Behind this cover lie a vehicle's battery switch and charging inlet. Both must be reachable with the cover shut, and the whole bay with it off.

Datum: cover centre; x along the vehicle, y up.

- The bay's opening spans x ±378 and y −167 to +158, in a 6 mm steel side.
- M6 threads in that side: x ±395, at y −150, 0 and +150.
- Battery switch at (−240, −109), reached through a rubber collar that fits a 50 mm hole.
- Charging inlet at (100, −109), closed by a weather cap for an opening 100 × 54 with 8 mm corners.
- Neighbours: another cover beyond x = −417, a safety edge below y = −184, the body's top at y = +185.
- One person lifts it off. Rain and spray.
- 30 a year.

The cover only sheds water and keeps hands out, so it is a flat 2 mm DC01 sheet, laser-cut and powder-coated. At 822 × 360 it weighs about 4.5 kg and one person can hold it while undoing six screws. Hinges would add parts for a bay that is seldom opened, since switch and inlet have their own ports.

The sheet overlaps the opening by 33 mm at each end, 22 above and 13 below, and still clears the safety edge by 4 mm. The screw holes are 8 mm for M6, which gives 1 mm of play all round against threads cut in a welded side.

The two ports are cut to the sizes that collar and cap need: 50 round, and 100 × 54 with 8 mm corners. The outer corners of the sheet are also rounded to 8. With no bends, 30 a year need no tooling.

CAD program (FreeCAD, mm):

```python
"""Switch door."""

import FreeCAD as App
import Part
from FreeCAD import Vector

FLOOR_Z = 240
DOOR_Y = 414
DOOR_Z = 407
DOOR = (822, 360)
DOOR_SHEET = 2
DOOR_SCREWS = [(x, y) for x in (-395, 395) for y in (-150, 0, 150)]
PLATE_AT = (670, 414)
PLATE = (560, 700, 8)
MOUNT = (30, 20)
PLATE_Z = FLOOR_Z + MOUNT[1] + PLATE[2]
UNITS = {
    "Isolator": (75, 80, 80, 4, (215, -240)),
    "Main fuse": (45, 130, 45, 3, (215, -70)),
    "Converter fuse": (30, 60, 35, 2, (65, -260)),
    "Charge socket": (80, 120, 60, 4, (215, 100)),
    "Charge contactor": (60, 70, 70, 3, (205, 280)),
    "Contactor": (60, 70, 70, 3, (115, -260), (115, -130)),
    "Bus block": (60, 310, 40, 10, (115, 130)),
    "DC converter": (110, 200, 55, 8, (-10, -190)),
    "Safety controller": (110, 330, 90, 16, (-10, 130)),
    "Computer": (170, 240, 70, 7, (-170, -170)),
    "Network switch": (90, 130, 45, 5, (-170, 60)),
}
SNOUT_Z = 30
PORT = 50
CHARGE_PORT = (100, 54)
PORTS = [(PLATE_AT[1] + UNITS[name][4][1] - DOOR_Y, PLATE_Z + SNOUT_Z - DOOR_Z) for name in ("Isolator", "Charge socket")]


def rounded_plate(size, radius, height, at=(0, 0)):
    corner = Vector(at[0] - size[0] / 2, at[1] - size[1] / 2, 0)
    plate = Part.makeBox(size[0], size[1], height, corner)
    uprights = [e for e in plate.Edges if abs(e.CenterOfMass.z - height / 2) < 1e-6]
    return plate.makeFillet(radius, uprights)


def holes(places, diameter, depth):
    return [Part.makeCylinder(diameter / 2, depth, Vector(x, y, 0)) for x, y in places]


def make_side_door():
    door = rounded_plate(DOOR, 8, DOOR_SHEET)
    return door.cut(holes(DOOR_SCREWS, 8, DOOR_SHEET))


door = make_side_door()
door = door.cut(holes([PORTS[0]], PORT, DOOR_SHEET))
door = door.cut(rounded_plate(CHARGE_PORT, 8, DOOR_SHEET, PORTS[1]))

result = door
Part.show(result)
```
